This arm reaches from the side of a tilt drive to a place above it and carries a 5 kg sonar in sea water. With the tilt axis as height zero and the vertical pan axis as sideways zero, the drive's 40 mm output face is 68.5 mm to one side, with four M5 threads and two projecting 4 mm dowels on a 27 mm circle, the dowels midway between threads. The sonar's saddle is centred over the pan axis with its flat underside at 63.9 mm and M6 threads 30 mm to either side; a stop block hangs below the arm on two M5 screws, 12 mm fore and aft of the pan axis. The drive's flange, 50 mm in radius, must turn free underneath. When the drive stalls on the stop, the block pushes the arm up with about 1.3 kN at the pan axis. Twenty arms cover a year.

At 20 a year, bending an L from plate wastes far less metal than milling a block. Aluminium 5052-H32 takes the bend; 6061-T6 would be likely to crack at this radius. The plate is 7.94 mm thick and 44 mm wide, with an inside radius of 12 mm.

The sonar's weight bends the upright with 5 × 9.81 × 72.5 = 3,560 N mm. Over a section modulus of 44 × 7.94² / 6 = 462 mm³ that is only 8 MPa. Stall is the hard case. The upper M5 screw's 5.5 mm hole leaves 38.5 × 7.94² / 6 = 405 mm³, and 1,300 × 72.5 / 405 = 233 MPa, over a fifth above the yield of about 190. So the drive must meet its stop at no more than half its stall current, which gives 116 MPa.

The underside lies at 56 mm and clears the flange by 6 mm, by under 2 mm at the bend. Saddle screws are countersunk from below and stop screws from above, so both pieces sit flat. The dowel holes are reamed to 4.03 mm, to slip over the dowels and fix the arm's angle.

CAD program (OpenSCAD, mm):

```openscad
// Tilt arm.

$fn = 96;
eps = 0.01;

SHAFT_OUT = 3;
OUTPUT_PCD = 27;
CROSS_OFFSET = 65.5;
DOWEL_L = 10;
DOWEL_IN = 6;
DOWEL_EASY = 4.03;
DOWEL_AT = 45;
STOP_SCREW = 12;
ARM_W = 44;
ARM_T = 7.94;
ARM_R = 12;
ARM_RISE = 56;
ARM_L = 120;
SADDLE_SCREW = 30;
CLEAR = [[2, 2.4], [3, 3.4], [4, 4.5], [5, 5.5], [6, 6.6], [8, 9]];
SIDES = [-1, 1];

ARM_Y = -CROSS_OFFSET - SHAFT_OUT;
ARM_TOP = ARM_RISE + ARM_T;

function arc(centre, r, from, to, steps = $fn / 4) =
    [for (i = [0 : steps])
        let (a = from + (to - from) * i / steps)
        centre + r * [cos(a), sin(a)]];

module circle_of(count, pcd, start = 0) {
    for (k = [0 : count - 1])
        rotate([0, 0, start + 360 * k / count])
            translate([pcd / 2, 0, 0])
                children();
}

// Down from a face at z = 0.
module drilled(d, depth) {
    translate([0, 0, -depth])
        cylinder(d = d, h = depth + eps);
}

// For ISO 10642.
module countersunk(m, depth) {
    drilled(lookup(m, CLEAR), depth);
    translate([0, 0, -0.62 * m])
        cylinder(r1 = m / 2, r2 = 1.12 * m + eps, h = 0.62 * m + eps);
}

module arm_profile() {
    bend = [ARM_Y + ARM_R, ARM_RISE - ARM_R];
    polygon(concat(
        [[ARM_Y, 0]],
        arc(bend, ARM_R, 180, 90),
        [[ARM_Y + ARM_L, ARM_RISE], [ARM_Y + ARM_L, ARM_TOP]],
        arc(bend, ARM_R + ARM_T, 90, 180),
        [[ARM_Y - ARM_T, 0]]
    ));
}

// About the tilt axis.
module tilt_arm() {
    difference() {
        union() {
            rotate([90, 0, 90])
                linear_extrude(height = ARM_W, center = true)
                    arm_profile();
            translate([0, ARM_Y, 0])
                rotate([90, 0, 0])
                    cylinder(d = ARM_W, h = ARM_T);
        }

        // Arm screws
        translate([0, ARM_Y - ARM_T, 0])
            rotate([90, 0, 0])
                circle_of(4, OUTPUT_PCD)
                    drilled(lookup(5, CLEAR), ARM_T + eps);

        // Saddle screws
        for (k = SIDES)
            translate([0, k * SADDLE_SCREW, ARM_RISE])
                rotate([180, 0, 0])
                    countersunk(6, ARM_T + eps);

        // Stop screws
        for (k = SIDES)
            translate([k * STOP_SCREW, 0, ARM_TOP])
                countersunk(5, ARM_T + eps);

        // Output dowels
        translate([0, ARM_Y, 0])
            rotate([-90, 0, 0])
                circle_of(2, OUTPUT_PCD, DOWEL_AT)
                    drilled(DOWEL_EASY, DOWEL_L - DOWEL_IN + 1);
    }
}

tilt_arm();
```
